A small factory arm needs 1,500 wrist bodies a year, each swinging ±135° between prongs 81 mm apart, in coolant mist, under up to 37 N m from its drive and the weight of 7 kg at the tool flange, 98 mm from the swing axis. With the middle of the swing axis as datum, a reducer's 52 mm output disc (twelve M3 on 34 mm) lies 29 mm to one side, and its 62 mm housing reaches in to 32 mm; on the other side a 52 mm bearing ring sits between 32 and 39 mm, with cables coming through it. A tool drive goes in from the front: a 67 mm spigot, twelve M3 on an 84 mm circle at 57 mm ahead (sixteen even places, less the two outermost on each side), a 66 mm plate behind the spigot, reaching back to 35 mm ahead, and a 40 mm square motor reaching 50 mm behind the axis, whose lead plugs stand out to 28 mm toward the bearing. The fork's root is 97 mm behind, and a 10 mm buffer on the prong at the bearing's side, 44 mm straight behind the axis, reaches in to 34.5 mm from the middle and must stop the swing.

The body must wrap a motor and hold two seats in line and a third square to them. I cast it in A356 round one sand core and bore the three seats on the mill.

The sides are flat and 78 mm apart, which leaves 1.5 mm to each prong. The rounded back reaches about 63 mm from the axis, well clear of the fork's root, with about 5 mm of wall round the motor. At the front the body grows to a 100 mm collar, cut flat at the sides, because the screws on the 84 mm circle need metal outside them.

A 5 mm web takes the reducer's screws. The bearing seat is bored to 52.06 mm, which leaves a film for retaining compound.

The stop is a curved track in the side face, 11 mm wide and 5 mm deep, in which the buffer runs 4.5 mm deep. The 7 kg adds 7 × 9.81 × 0.098 = 6.7 N m to the peak torque, so the track's end takes about 43.7 / 0.044 = 990 N, which the solid metal beside the front bore carries.

The model, in FreeCAD:

```python
"""Wrist."""

import math
import FreeCAD as App
import Part
from FreeCAD import Vector

J5_RANGE = (-135, 135)
WALL = 5
LEAD_IN = 0.5  # chamfer at each seat
BOND = 0.06  # added to a seat, for retaining compound
PITCH = {3: 0.5, 4: 0.7, 5: 0.8, 6: 1, 8: 1.25}
CLEAR = {3: 3.4, 4: 4.5, 5: 5.5, 6: 6.6, 10: 11}
SINK = {3: 6, 4: 8.5, 5: 9.5, 6: 11}
DRILL_POINT = 140
WAYS = {"+X": (1, 0, 0), "-X": (-1, 0, 0), "+Y": (0, 1, 0), "-Y": (0, -1, 0), "+Z": (0, 0, 1), "-Z": (0, 0, -1)}
CENTRE = ((0, 0),)
FORE_PAD = 46
WRIST_HALF, WRIST_FACE, COLLAR_X, COLLAR_R, COLLAR_ROOT = 39, 57, 42, 50, 82
WRIST = ((32, 21, 20), (-30, 11, 30), (-30, -11, 30), (32, -21, 20))


def polar(r, degrees, about=(0, 0)):
    return about[0] + r * math.cos(math.radians(degrees)), about[1] + r * math.sin(math.radians(degrees))


def ring(d, count, start=0, about=(0, 0)):
    return tuple(polar(d / 2, start + 360 * k / count, about) for k in range(count))


def corners(a, b, about=(0, 0)):
    return tuple((about[0] + i * a, about[1] + j * b) for i, j in ((1, 1), (-1, 1), (-1, -1), (1, -1)))


def point(way, level, spot=(0, 0)):
    """A spot, given in the two axes across the way, at a level along it."""
    k = "XYZ".index(way[1])
    return Vector(*spot[:k], level, *spot[k:])


def facing(way, level, spot=(0, 0)):
    """A place whose z looks that way."""
    x_dir = Vector(0, 1, 0) if way[1] == "X" else Vector(1, 0, 0)
    z_dir = Vector(*WAYS[way])
    return App.Placement(point(way, level, spot), App.Rotation(x_dir, z_dir.cross(x_dir), z_dir, "ZXY"))


def arc(*points):
    return Part.Arc(*(Vector(p[0], p[1], 0) for p in points)).toShape()


def girdle(circles, inset=0):
    """The wire of a band laid anticlockwise round circles (x, y, r)."""
    circles = [(x, y, r - inset) for x, y, r in circles]
    pairs = list(zip(circles, circles[1:] + circles[:1]))
    normals = [math.degrees(math.atan2(b[1] - a[1], b[0] - a[0]) - math.acos((a[2] - b[2]) / math.dist(a[:2], b[:2]))) for a, b in pairs]
    edges = []
    for k, (a, b) in enumerate(pairs):
        come, go = normals[k - 1], normals[k]
        swept = (go - come) % 360
        edges.append(arc(*(polar(a[2], come + swept * f, a) for f in (0, 0.5, 1))))
        edges.append(Part.makeLine(Vector(*polar(a[2], go, a), 0), Vector(*polar(b[2], go, b), 0)))
    return Part.Wire(edges)


def level_edges(shape, height):
    return [e for e in shape.Edges if all(abs(p.z - height) < 1e-3 for p in [e.CenterOfMass, *(v.Point for v in e.Vertexes)])]


def slab(way, circles, levels, rounds=()):
    """A drafted body on a girdle, through levels (height, inset), with the edges at some heights rounded (height, radius)."""
    wires = [girdle(circles, inset).translated(Vector(0, 0, height)) for height, inset in levels]
    body = Part.makeLoft(wires, True, True)
    for height, radius in rounds:
        body = body.makeFillet(radius, level_edges(body, height))
    return body.transformed(facing(way, 0).toMatrix())


def turned(profile):
    """A body about z through points (diameter, z)."""
    points = [Vector(d / 2, 0, z) for d, z in profile]
    face = Part.Face(Part.makePolygon(points + points[:1]))
    return face.revolve(Vector(0, 0, 0), Vector(0, 0, 1), 360)


def rounded(a, b, r, about=(0, 0)):
    """The circles of a rectangle with half sides a and b and corners of radius r."""
    return tuple((*spot, r) for spot in corners(a - r, b - r, about))


def pocket(d, depth):
    return turned([(0, 0.2), (d, 0.2), (d, -depth), (0, -depth)])


def seat(d, depth):
    """An H7 bore with a lead-in."""
    return turned([(0, 0.2), (d + 2 * LEAD_IN + 0.4, 0.2), (d, -LEAD_IN), (d, -depth), (0, -depth)])


def drill(d, depth):
    return turned([(0, 0.2), (d, 0.2), (d, -depth), (0, -depth - d / 2 / math.tan(math.radians(DRILL_POINT / 2)))])


def tap(d, depth, sink=()):
    """sink: the diameter and height of a counterbore that stands on the level."""
    mouth = [(0, sink[1]), (sink[0], sink[1]), (sink[0], 0), (d, 0)] if sink else [(0, 0.2), (d, 0.2)]
    pilot, reach = d - PITCH[d], depth + 2 * PITCH[d]
    tip = -reach - pilot / 2 / math.tan(math.radians(DRILL_POINT / 2))
    return turned([*mouth, (d, -depth), (pilot, -depth), (pilot, -reach), (0, tip)])


def track(d, depth, r, start, end):
    """A curved slot of width d."""
    middle = (start + end) / 2
    inner, outer = r - d / 2, r + d / 2
    edges = [
        arc(polar(outer, start), polar(outer, middle), polar(outer, end)),
        arc(polar(outer, end), polar(d / 2, end + 90, polar(r, end)), polar(inner, end)),
        arc(polar(inner, end), polar(inner, middle), polar(inner, start)),
        arc(polar(inner, start), polar(d / 2, start - 90, polar(r, start)), polar(outer, start)),
    ]
    return Part.Face(Part.Wire(edges)).extrude(Vector(0, 0, -depth))


def steps(way, level, *bores):
    """Bores (kind, diameter, level of the floor), each in the floor of the one before."""
    levels = [level, *(bore[2] for bore in bores)]
    return [(kind(d, abs(floor - mouth)), way, mouth, CENTRE) for (kind, d, floor), mouth in zip(bores, levels)]


def machined(blank, cuts):
    """The blank less each tool, at all its spots on a level."""
    piece = blank
    for tool, way, level, spots in cuts:
        piece = piece.cut([tool.transformed(facing(way, level, spot).toMatrix()) for spot in spots])
    return piece.removeSplitter()


UNIT_BODY, UNIT_REACH, UNIT_OUT = 62, 17, 52
OUT_PCD, OUT_COUNT, OUT_M = 34, 12, 3
CUP_W = 6.5
CUP_X = 48.6
SPIGOT_D = 67
SMALL_BEARING = (40, 52, 7)
J6_PLATE = 7
STOP_R, STOP_BUFFER = 44, 10

J5_OUT_Y, J6_MOTOR_X = UNIT_REACH - FORE_PAD, CUP_X - CUP_W - J6_PLATE
WRIST_INNER, WRIST_PAD_D = J5_OUT_Y + 5, 41
NOSE_SPOTS = tuple(spot for spot in ring(84, 16, 11.25) if abs(spot[0]) < WRIST_HALF)
WRIST_NEAR = steps("-Y", -WRIST_HALF, (pocket, UNIT_BODY + 2, J5_OUT_Y - 2), (seat, UNIT_OUT, J5_OUT_Y))
WRIST_FAR = steps("+Y", WRIST_HALF, (seat, SMALL_BEARING[1] + BOND, WRIST_HALF - SMALL_BEARING[2]), (pocket, 48, 28))
WRIST_NOSE = steps("+X", WRIST_FACE, (seat, SPIGOT_D, J6_MOTOR_X - 0.6))
J5_OUT_HOLES = (drill(CLEAR[OUT_M], 7 + 0.3), "-Y", J5_OUT_Y, ring(OUT_PCD, OUT_COUNT))
NOSE_TAPS = (tap(3, 9), "+X", WRIST_FACE, NOSE_SPOTS)
WRIST_PORT = (tap(4, 7.5, (SINK[4], 2)), "-Z", 1 - COLLAR_R, ((51.5, 0),))  # for the zeroing gauge, closed by a screw
J5_TRACK = (track(STOP_BUFFER + 1, 5, STOP_R, 180 - J5_RANGE[1], 180 - J5_RANGE[0]), "+Y", WRIST_HALF, CENTRE)
HOME_MARK = (pocket(5, 1), "+Z", COLLAR_R, ((50, 0),))  # a round notch that marks the joint's home
WRIST_CUTS = [*WRIST_NEAR, *WRIST_FAR, *WRIST_NOSE, J5_OUT_HOLES, NOSE_TAPS, WRIST_PORT, J5_TRACK, HOME_MARK]


def wrist_skin():
    collar = turned([(0, COLLAR_X - 12), (COLLAR_ROOT - 1, COLLAR_X - 12), (COLLAR_ROOT, COLLAR_X - 1), (2 * COLLAR_R, COLLAR_X + 1), (2 * COLLAR_R, WRIST_FACE), (0, WRIST_FACE)])
    for x, radius in ((COLLAR_X - 1, 8), (COLLAR_X + 1, 2)):
        collar = collar.makeFillet(radius, level_edges(collar, x))
    collar = collar.transformed(facing("+X", 0).toMatrix())
    collar = collar.common(Part.makeBox(200, 2 * WRIST_HALF, 200, Vector(-100, -WRIST_HALF, -100)))
    body = slab("-Y", WRIST, ((-WRIST_HALF, 6), (-27, 0), (0, -0.7), (27, 0), (WRIST_HALF, 6)), [(-27, 20), (27, 20)])
    return collar.fuse(body).removeSplitter()


def wrist_room():
    room = slab("-Y", ((20, 26, 14), *WRIST[1:3], (20, -26, 14)), ((-29, WALL), (1 - WRIST_INNER, WALL)), [(-29, 5), (1 - WRIST_INNER, 3)])
    pad = Part.makeCylinder(WRIST_PAD_D / 2, WRIST_INNER + 30, Vector(0, -30, 0), Vector(0, 1, 0))
    front = slab("+X", rounded(25.5, 22, 6, (3, 0)), ((20, 0), (J6_MOTOR_X + 3, 0)))
    return room.cut(pad).fuse(front).removeSplitter()


shell = wrist_skin().cut(wrist_room())

result = machined(shell, WRIST_CUTS)
Part.show(result)
```
